A small robot's tail rests on a 25.4 mm acetal ball that must roll freely in every direction, and three of these rollers, 120° apart, carry the ball from above. Measured from the ball's centre, each roller's axis is level, 10.7 mm out and 11.3 mm up; it lies in two downward-open slots 1.7 mm wide, in cheeks 1.4 mm thick that stand 3.4 mm apart, with 4 mm of free radius round the axis. The whole robot may rock back onto the ball with 4 N. Floors are indoor and dry, there is no lubrication, and we need 30,000 a year.

The axis lies √(10.7² + 11.3²) = 15.56 mm from the ball's centre. Taking off the ball's 12.7 mm leaves a radius of 2.86 mm, so the tread is 5.7 mm in diameter.

With the load shared, each roller carries 4/3 N divided by cos 43°, about 1.8 N. That is little enough for journals in one piece with the tread, which saves a separate pin. They are 1.6 mm in diameter, 0.1 mm under the slots, and end flush with the cheeks' outer faces at 3.1 mm from the middle. Chamfers of 0.2 mm lead them in.

The tread is 2.8 mm wide, which leaves 0.3 mm to each cheek. I mould it in nylon, because it runs dry on acetal and unlike plastics wear each other less. The mould parts at the edge of the tread, and the gate sits on a journal's end, which rubs on nothing.

The model, in OpenSCAD:

```openscad
// Caster roller. The origin is the roller's own middle, not the ball's centre, and z runs along its axis, which lies level in the robot.

$fn = 96;

CASTER_ROLLER_D = 5.7;
CASTER_ROLLER_WIDTH = 2.8;
JOURNAL_D = 1.6;
JOURNAL_END = 3.1;
JOURNAL_CHAMFER = 0.2;

rotate_extrude()
    polygon([
        [0, -JOURNAL_END],
        [JOURNAL_D / 2 - JOURNAL_CHAMFER, -JOURNAL_END],
        [JOURNAL_D / 2, -JOURNAL_END + JOURNAL_CHAMFER],
        [JOURNAL_D / 2, -CASTER_ROLLER_WIDTH / 2],
        [CASTER_ROLLER_D / 2, -CASTER_ROLLER_WIDTH / 2],
        [CASTER_ROLLER_D / 2, CASTER_ROLLER_WIDTH / 2],
        [JOURNAL_D / 2, CASTER_ROLLER_WIDTH / 2],
        [JOURNAL_D / 2, JOURNAL_END - JOURNAL_CHAMFER],
        [JOURNAL_D / 2 - JOURNAL_CHAMFER, JOURNAL_END],
        [0, JOURNAL_END]
    ]);
```
